A bought display module sits behind a window in the head of a handheld cell counter. Design the support that carries it over the circuit board and keeps it in line with the window.

Positions are from the window's centre, heights from the board's top.
- Display: 40 mm long, 40.4 mm wide and 4 mm thick. A flat cable about 6 mm wide leaves the middle of its lower end.
- The case's inner face is at 11.6 mm. A foam gasket, 1 mm thick, lies between it and the display and must be squeezed to 0.7 mm.
- Board: 1.2 mm thick, with four 1.9 mm holes at 18 mm up and down and 17.5 mm to each side.
- Beside the lower half of the display, posts of the case come in to 20.5 mm from the centreline.
- Assembly is by hand: the support goes on the board, then the display is laid in, then the case is closed.
- Output is 3,000 counters a year.

The gasket sets the height: 11.6 − 0.7 − 4 = 6.9 mm from the board to the display's back. A plate 1.6 mm thick stands at that level on four legs. Each leg is 2.8 mm across and steps down to a 1.8 mm peg, so its shoulder rests on the board and the peg locates it. The pegs are 2.4 mm long and pass right through the board. Closing the case holds everything down, so no screws are needed.

Fences 3 mm high keep the display in place with 0.1 mm of play. They end 1 mm below its front, so the foam bears on the display alone. The end fences leave 18 mm open in the middle for the cable.

The case's posts shape the sides. The plate is 40 mm wide and passes them with 0.5 mm to spare. The side fences reach out to 21.5 mm, so they stand only beside the upper half.

It is moulded in ABS. Legs and fences all stand square to the plate, so a plain two-part mould makes it.

CAD program (CadQuery, mm):

```python
"""Display tray. Origin on the display's back. It stands on four legs pegged in the head's board, and its fences keep the display under the window."""

import math
import cadquery as cq

WALL = 2.2
FACE = 17  # the case's outer face at the window; like HEAD_BOARD_Z, a height over the joint between the case's halves
BOARD_T = 1.2
HEAD_BOARD_Z = 2
DISPLAY = (40, 40.4, 4)
GASKET = (40, 40.4, 1, 1)
DISPLAY_Z = FACE - WALL - 0.7 * GASKET[2] - DISPLAY[2]
TRAY_T, FENCE_T, FENCE_H, FENCE_PLAY = 1.6, 1.2, 3, 0.1
LEG_D, LEG_PEG_D, TRAY_LEGS = 2.8, 1.8, [(x, y) for x in (-18, 18) for y in (-17.5, 17.5)]


def peg(d, peg_d, tip, root, draft=0.7):
    """A drafted round leg along z: d across at its tip, wider at its root, with a straight peg below."""
    more = (root - tip) * math.tan(math.radians(draft))
    end = tip - 2 * BOARD_T
    return (
        cq.Workplane("XZ")
        .polyline([(0, end), (peg_d / 2, end), (peg_d / 2, tip), (d / 2, tip), (d / 2 + more, root), (0, root)])
        .close()
        .revolve(360, (0, 0), (0, 1))
    )


def rib(x, y, long, wide, tip, root, draft=0.7):
    """A drafted block along z, centred on x, y, to these sizes at its tip."""
    more = (tip - root) * math.tan(math.radians(draft))
    return (
        cq.Workplane("XY", origin=(x, y, root))
        .rect(long + 2 * more, wide + 2 * more)
        .workplane(offset=tip - root)
        .rect(long, wide)
        .loft(ruled=True)
    )


x, y, foot = DISPLAY[0] / 2 + FENCE_PLAY, DISPLAY[1] / 2 + FENCE_PLAY, HEAD_BOARD_Z + BOARD_T - DISPLAY_Z

tray = (
    cq.Workplane("XY", origin=(0, 0, -TRAY_T))
    .rect(2 * (x + FENCE_T), DISPLAY[1] - 0.4)
    .extrude(TRAY_T)
    .edges("|Z")
    .fillet(1)
)
tray = tray.union(
    cq.Workplane("XY", origin=(-6.5, 0, -TRAY_T)).rect(11, 2 * (y + FENCE_T)).extrude(TRAY_T)
)
for side in (-1, 1):
    tray = tray.union(rib(-6.5, side * (y + FENCE_T / 2), 11, FENCE_T, FENCE_H, -TRAY_T))
    for end in (-1, 1):
        tray = tray.union(rib(end * (x + FENCE_T / 2), side * 13.5, FENCE_T, 9, FENCE_H, -TRAY_T))

leg = peg(LEG_D, LEG_PEG_D, foot, -TRAY_T)
for along, across in TRAY_LEGS:
    tray = tray.union(leg.translate((along, across, 0)))

result = tray
```
